- Background: a bale trailer lifts its load on an A-shaped frame that hinges at axle height. This member ties the frame's two legs together at the hinge line and holds the foot of the mast.
- Legs: 40 mm deep fore and aft, each leaning inward at 17° from upright. At the hinge line their inner faces are 281 mm from the middle.
- Mast: a 50 mm square tube that stands on the middle and is cut to fit over this member. It is closed at the top and must vent and drain through here.
- Loads: the mast's foot pushes rearward on the middle with 3.6 kN. The bale spreads the legs, which pulls this member lengthwise with 4.1 kN.
- Joints: everything is welded, then coated.
- Quantity: 500 a year.

The legs are 40 mm deep, so a 40 mm square tube sits flush between them and can be welded on all four sides.

The mast's push governs. If the ends gave no fixity, 3.6 kN in the middle of a 561 mm span would make 0.5 kNm. A 4 mm wall gives 5.5 cm³ and 91 MPa, against 355 for S355. The lengthwise pull adds only 8 MPa.

Both ends are sawn 17° off square to lie against the leaning legs.

An 8 mm hole runs from top to bottom through the middle. It lets air and water out of both this tube and the mast above it, which would otherwise be sealed by welding. The main load bends the tube fore and aft, and a hole in the middle of the top and bottom faces lies where that bending stresses the tube least.

CAD program (CadQuery, mm):

```python
"""Crossbar. It lies along x, with the origin in the middle of one end, y up and z forward."""

from math import cos, radians, tan
import cadquery as cq


def cosd(a): return cos(radians(a))


def tand(a): return tan(radians(a))


# Sections: w, h, wall, r
HEAVY_40 = (40, 40, 4, 8)
LEG_BOX = (60, 40, 6, 9)
VENT = 8  # lets air and water out of a tube that is welded shut
SPEAR_Y = 390
SPEAR_Z = -255
LEG_ANGLE = 17
CROSSBAR_Y = SPEAR_Y + SPEAR_Z * tand(LEG_ANGLE) - LEG_BOX[0] / 2 / cosd(LEG_ANGLE)
# Cut: section, length, start, end
CROSSBAR = (HEAVY_40, 2 * CROSSBAR_Y, LEG_ANGLE, -LEG_ANGLE)

section, length, start, end = CROSSBAR
w, h, wall, r = section

bore = (
    cq.Workplane("YZ", origin=(-w, 0, 0))
    .rect(w - 2 * wall, h - 2 * wall)
    .extrude(length + 2 * w)
    .edges("|X")
    .fillet(r - wall)
)
mitres = (
    cq.Workplane("XY")
    .polyline([
        (-w * tand(start), -w),
        (length - w * tand(end), -w),
        (length + w * tand(end), w),
        (w * tand(start), w),
    ])
    .close()
    .extrude(h, both=True)
)
vent = cq.Workplane("XZ", origin=(CROSSBAR_Y, w / 2, 0)).circle(VENT / 2).extrude(w)

tube = (
    cq.Workplane("YZ", origin=(-w, 0, 0))
    .rect(w, h)
    .extrude(length + 2 * w)
    .edges("|X")
    .fillet(r)
    .cut(bore)
    .intersect(mitres)
    .cut(vent)
)

result = tube
```
